In a grafting pruner this pin carries the force from the lever to the sliding blade carrier. Owners take it out to change the blade, using a screwdriver and an 8 mm spanner.

Measure from the lever's inner face, along the pin's axis. On one side is the lever, 3.5 mm thick, with a 5.2 mm hole, and then an M5 self-locking nut 6.2 mm high. On the other side is the frame plate, from 0.05 to 3.55 mm, with a slot 7 mm wide in which the pin swings and against whose end it stops. Beyond it, from 3.6 to 9.1 mm, sits a square bush, 10 x 9.6 mm, with a 6.6 mm bore, which turns on the pin and must not come off. A window in the cover leaves 6 mm all round the axis there.

The bush pushes sideways with up to 720 N. The pin must stay square to the lever. 50,000 a year.

A plain bolt would let the bush rub on thread and would tilt in the lever, so this is a shoulder screw with three diameters.

The journal is 6.5 mm across and 9.4 mm long. That leaves the bush 0.05 mm of radial play and 0.3 mm along the axis. Its end is clamped against the lever by the nut, which keeps the pin square. A 5.15 mm spigot, 2.4 mm long, centres it in the 5.2 mm hole. M5 thread follows and ends 1.9 mm beyond the nut.

The 720 N acts 6.35 mm from the lever: 4.6 Nm, or 170 MPa in the journal. Even if the spigot took all of it, it would see 340 MPa, which hardened 23MnB4 stands.

A 10 mm head, 3.4 mm high, keeps the bush on and clears the window by 1 mm. It has a cross recess.

Cold heading forms the steps without waste; the thread is rolled and the screw hardened, tempered and plated.

The model, in OpenSCAD:

```openscad
// Drive screw. z = 0 is the underside of the head, from which the steps are measured; z runs toward the nut, and the lever's inner face is at z = 9.4.

$fn = 96;
eps = 0.01;

PLAY = 0.05;
DRIVE_HOLE = 5.2;
PIN_D = 6.5;
PIN_L = 9.4;
RECESS_L = 4.8;
RECESS_W = 1.2;
RECESS_DEPTH = 2.2;
DRIVE_SCREW = [[10, 3.4], [[PIN_D, PIN_L], [DRIVE_HOLE - PLAY, 11.8], [5, 21]]]; // a journal for the bush and a spigot in the lever
CHAMFER = 0.5;

module cross_recess() {
    translate([0, 0, -eps])
        linear_extrude(RECESS_DEPTH + eps) {
            square([RECESS_L, RECESS_W], center = true);
            square([RECESS_W, RECESS_L], center = true);
        }
}

module shoulder_screw(pan, steps) {
    across = pan[0];
    height = pan[1];
    fillet = height / 2;
    last = len(steps) - 1;
    tip = steps[last];

    difference() {
        rotate_extrude()
            polygon(concat(
                [[0, -height]],
                [for (a = [-90 : 360 / $fn : 0])
                    [across / 2 - fillet + fillet * cos(a), -height + fillet + fillet * sin(a)]],
                [[across / 2, 0]],
                [for (i = [0 : last], end = [0, 1])
                    [steps[i][0] / 2,
                     end == 0 ? (i == 0 ? 0 : steps[i - 1][1])
                              : steps[i][1] - (i == last ? CHAMFER : 0)]],
                [[tip[0] / 2 - CHAMFER, tip[1]], [0, tip[1]]]
            ));
        translate([0, 0, -height])
            cross_recess();
    }
}

module drive_screw() {
    shoulder_screw(DRIVE_SCREW[0], DRIVE_SCREW[1]);
}

drive_screw();
```
